The heated glue head has a barrel in two halves; this is the upper one. Datum: the joint plane and the barrel's axis.

- Lower half: 67 mm across, with a spigot 57.94 mm across and 3 mm high.
- Inside: a sleeve at 150 °C, 42 mm across, and under the top an insulating ring, 49.6 mm across.
- A cartridge, 25.4 mm across, passes in from above.
- The cap's hooks stand on the top at height 55 mm, between radii 14.5 and 28.5 mm.
- Rear bracket: flat, 31 mm behind the axis, with M4 screws at heights 11.5 and 29.5.
- A swinging yoke has its inner faces 34 mm left and right. Its 5.5 mm pivot points reach in to 30 mm, at height 47.5.
- Two 2 mm pins, pressed in, stand up from the top 18.8 mm left and right.

The yoke can pull up with 2,500 N while the cap presses down equally. 300 a year.

This half closes the clamping force within itself: the cap presses on its top while the yoke pulls at its sides. It is turned from aluminium 6061, then milled and drilled, and anodised gold.

The outside matches the lower half at 67 mm and passes the yoke with 0.5 mm each side. A 50 mm bore leaves a 4 mm gap round the hot sleeve. The wall is 8.5 mm, and 6 mm behind the rear flat, where the M4 threads go through.

The top is 6 mm thick, with a 26.5 mm opening for the cartridge. Two reamed holes through it hold the pins.

Each pivot point enters a blind 5.6 mm hole by 3.5 mm. At 2,500 N it bears with 1,250 / (5.5 x 3.5) = 65 MPa, which 6061 stands.

A recess 3.2 mm deep fits over the lower half's spigot and centres the halves, so their outer faces meet first.

CAD program (CadQuery, mm):

```python
"""Upper barrel."""

import math
import cadquery as cq

DRILL_POINT = 118
LEAD_IN, TIGHT = 0.3, 0.02  # chamfer at the mouth of a fit; under size in the seats of pressed dowels
BARREL_R = 33.5
BARREL_FLAT = 31
BARREL_SEAM = 56.5
BARREL_TOP = 111.5
BARREL_BORE_R, BARREL_END_T, BARREL_HOLE_R, SPIGOT_R, SPIGOT_H = 25, 6, 13.25, 29, 3
UPPER_SCREW_D = 4
UPPER_SCREW_Z = (68, 86)
EAR_PIN, EAR_PIN_AT = (2, 12), (-13.4, 13.2)  # in the barrel's top: they hold the ears while the cap turns, and stop its hooks
CAP_TURN = 45
PIVOT_Z = 104
PIVOT_DOG = (5.5, 4)

SEAM_BREAK = 0.5
BARREL_WALL = BARREL_FLAT - BARREL_BORE_R + 0.2
UPPER_H = BARREL_TOP - BARREL_SEAM
UPPER_OUTSIDE = [(BARREL_R - SEAM_BREAK, 0), (BARREL_R, SEAM_BREAK), (BARREL_R, UPPER_H - 1), (BARREL_R - 1, UPPER_H)]
UPPER_INSIDE = [(BARREL_HOLE_R, UPPER_H), (BARREL_HOLE_R, UPPER_H - BARREL_END_T), (BARREL_BORE_R, UPPER_H - BARREL_END_T), (BARREL_BORE_R, SPIGOT_H + 0.7),
                (BARREL_BORE_R + 0.5, SPIGOT_H + 0.2), (SPIGOT_R, SPIGOT_H + 0.2), (SPIGOT_R, 0.3), (SPIGOT_R + 0.3, 0)]


def make_upper_barrel():
    barrel = (
        cq.Workplane("XZ")
        .polyline(UPPER_OUTSIDE + UPPER_INSIDE)
        .close()
        .revolve(360, (0, 0, 0), (0, 1, 0))
    )
    flat = cq.Workplane("XY", origin=(0, BARREL_FLAT, 0)).box(
        2 * BARREL_R, BARREL_R + 1 - BARREL_FLAT, UPPER_H, centered=(True, False, False)
    )
    barrel = barrel.cut(flat)

    # bracket
    screws = (
        cq.Workplane("XZ", origin=(0, BARREL_FLAT, 0))
        .pushPoints([(0, z - BARREL_SEAM) for z in UPPER_SCREW_Z])
        .circle(UPPER_SCREW_D / 2)
        .extrude(BARREL_WALL)
    )
    barrel = barrel.cut(screws)

    # pivots
    r = (PIVOT_DOG[0] + 0.1) / 2
    floor = BARREL_R - PIVOT_DOG[1] - 0.5
    tip = floor - r / math.tan(math.radians(DRILL_POINT / 2))
    pivot = (
        cq.Workplane("XZ", origin=(0, 0, PIVOT_Z - BARREL_SEAM))
        .polyline([(BARREL_R, 0), (BARREL_R, r), (floor, r), (tip, 0)])
        .close()
        .revolve(360, (0, 0, 0), (1, 0, 0))
    )
    barrel = barrel.cut(pivot).cut(pivot.mirror("YZ"))

    # ear pins
    d = EAR_PIN[0] - TIGHT
    x, y = EAR_PIN_AT
    top = cq.Workplane("XY", origin=(0, 0, UPPER_H)).transformed(rotate=(0, 0, CAP_TURN))
    return (
        barrel.copyWorkplane(top)
        .pushPoints([(x, y), (-x, -y)])
        .cskHole(d, round(d + 2 * LEAD_IN, 1), 90, depth=BARREL_END_T)
    )


result = make_upper_barrel()
```
